- Passes a 750 V, 100 A bus and CAN from a charger's sealed chamber to the layer stacked above.
- Datum: middle of the chassis seat; x right, y back, z up, mm.
- Seat: opening 56 × 102; M4 threads at (±35.5, ±36), open to the chamber, so bonded sealing washers go under the screw heads; 2 mm silicone gasket, to be squeezed to 1.5.
- Top cover: opening 49 × 95 at z 14.5 to 16.5.
- Layer above: its well takes a 48 × 94 block with its top at z 51.5. A foam ring 6 wide seals on the top's edge.
- Power sockets, mouths at z 47.5: (0,32), (0,6), (0,−20). Sleeve 11.5 across, then 12 mm hexagon from 26 down; M6 screws are tightened into their lower ends. Pins 8.
- Signal sockets: (±9,−36), 6 across, 29 long; pins 3.
- Worst load: a landing 45 kg inverter leans 441 N sideways on the top edge.
- IP66, −25 to 55 °C.
- 4,000 a year.

The block insulates 750 V, closes a sealed chamber and takes knocks from the layer being lowered. Glass-filled nylon V0 does all three, and injection moulding forms flange, block and contact tubes in one piece.

- **Block:** hollow, with 2.8 mm walls and 0.6° of draft. 441 N on top pulls two screws with 441 × 51.5 / 71 / 2 = 160 N each, which bends the flange at about 160 × 11.5 / 61 mm³ = 30 MPa. The top edge is chamfered 1 mm to lead into the well.
- **Contacts:** they go in from below and stop under a 4 mm lip. Epoxy fills the play round them: it seals the chamber and holds them against the push of the pins. The pin holes are 9 and 4 mm wide, too small for a 12 mm finger, and 17 mm of plastic separates neighbouring power holes.
- **Torque:** hexagon pockets, 12.3 mm across, hold the power sockets while their M6 screws are tightened.
- **Seal:** the flange is 86 × 116 × 4 mm. Collars 1.5 mm high round its screw holes land on the seat and stop the gasket at 25% squeeze.

CAD program (build123d, mm):

```python
"""Upper connector. Its gasket side is z = 0, 1.5 above the chassis seat; collars round the screws stop the squeeze."""

import math
from build123d import *

HEIGHT = 270
DRAFT = 1
FINE_DRAFT = 0.6
WALL_R, ROOT_R = 1.3, 0.8  # inside corners of the mouldings: between walls, and at thin walls, ribs and tubes
M4_HOLE = 4.5
SHEET = 2
HALF = (HEIGHT - SHEET) / 2  # from the charger's middle to the underside of its top cover


def four(a, b):
    return [(i * a, j * b) for i in (-1, 1) for j in (-1, 1)]


BLOCK_W = 48
BLOCK_L = 94
BLOCK_H = 35
FLANGE_W, FLANGE_L, FLANGE_T, FLANGE_SCREWS = 86, 116, 4, four(35.5, 36)
SEAT_Z = 119.5
GASKET_GAP = 1.5
FLANGE_Z = SEAT_Z + GASKET_GAP
BLOCK_TOP, LIP = HALF + SHEET + BLOCK_H - FLANGE_Z, 4
POLES, SIGNALS = [(0, 32), (0, 6), (0, -20)], [(-9, -36), (9, -36)]  # minus, plus, earth; CAN
SOCKET_FLATS = 12
CONTACT_L = {"earth": 35.5, "dc": 34, "pilot": 29}  # from a socket's mouth down to the end of its tube; the earth pole takes "dc" too
CONTACTS = {"dc": (8, 12, 8.5, 5.5, 16), "earth": (6, 9.5, 7, 4.5, 14), "pilot": (3, 6, 3.5, 1.5, 8)}  # pin, body, barrel, its bore and length
SEAT = 8


def lean(height, draft=DRAFT):
    return abs(height) * math.tan(math.radians(draft))


def cut(shape):
    add(shape, mode=Mode.SUBTRACT)


def block(width, length, corner, z0, z1, draft=0, at=((0, 0),)):
    """Blocks that narrow by their draft from z0 to z1."""
    with BuildPart() as one:
        for z in (z0, z1):
            less = lean(z - z0, draft)
            with BuildSketch(Plane.XY.offset(z)) as outline:
                Rectangle(width - 2 * less, length - 2 * less)
                if corner:
                    fillet(outline.vertices(), corner - less)
        loft(ruled=True)
    return [Pos(*place) * one.part for place in at]


def post(d, z0, z1, draft=0, at=((0, 0),)):
    """Round bosses or holes that narrow by their draft from z0 to z1."""
    one = turned((0, z0), (d / 2, z0), (d / 2 - lean(z1 - z0, draft), z1), (0, z1))
    return [Pos(*place) * one for place in at]


def turned(*profile):
    with BuildPart() as part:
        with BuildSketch(Plane.XZ):
            Polygon(*profile, align=None)
        revolve()
    return part.part


def hexagon(across, high, draft=0):
    with BuildPart() as part:
        with BuildSketch():
            RegularPolygon(across / 2, 6, major_radius=False)
        extrude(amount=high, taper=draft)
    return part.part


def level(shape, z):
    """The edges that lie flat at this height."""
    return shape.edges().filter_by(lambda edge: all(abs((edge @ t).Z - z) < 0.01 for t in (0, 0.5, 1)))


def roots(shape, z):
    """The edges round all that stands on the faces at this height."""
    return [edge for face in shape.faces().filter_by_position(Axis.Z, z - 0.01, z + 0.01) for wire in face.inner_wires() for edge in wire.edges()]


def moved(places, shapes):
    return [place * shape for place in places for shape in shapes]


def socket_bores(kind):
    """From a socket's mouth at z = 0: the pin's way in, and the socket's room."""
    pin, body = CONTACTS[kind][:2]
    return post(pin + 1, 0, 2 * LIP) + post(body + 0.4, -CONTACT_L[kind], 0, FINE_DRAFT)


mouth, roof, ways = BLOCK_TOP - LIP, BLOCK_TOP - 3, (("dc", POLES), ("pilot", SIGNALS))
with BuildPart() as part:
    add(block(FLANGE_W, FLANGE_L, 6, 0, FLANGE_T, DRAFT) + post(7.4, 0, -GASKET_GAP, DRAFT, FLANGE_SCREWS))
    add(block(BLOCK_W, BLOCK_L, 3, FLANGE_T, BLOCK_TOP, FINE_DRAFT))
    chamfer(part.edges().group_by(Axis.Z)[-1], 1)
    fillet(roots(part, FLANGE_T), WALL_R)
    cut(block(BLOCK_W - 5.6, BLOCK_L - 5.6, 1.5, 0, roof, FINE_DRAFT) + post(M4_HOLE, -GASKET_GAP, FLANGE_T, at=FLANGE_SCREWS))
    for kind, places in ways:
        add(post(CONTACTS[kind][1] + 6, roof, mouth - CONTACT_L[kind], FINE_DRAFT, places))
    fillet(level(part, roof), ROOT_R)
    for kind, places in ways:
        cut(moved([Pos(x, y, mouth) for x, y in places], socket_bores(kind)))
    cut([Pos(x, y, mouth - CONTACT_L["dc"]) * hexagon(SOCKET_FLATS + 0.3, SEAT + 1, FINE_DRAFT) for x, y in POLES])

result = part.part
```
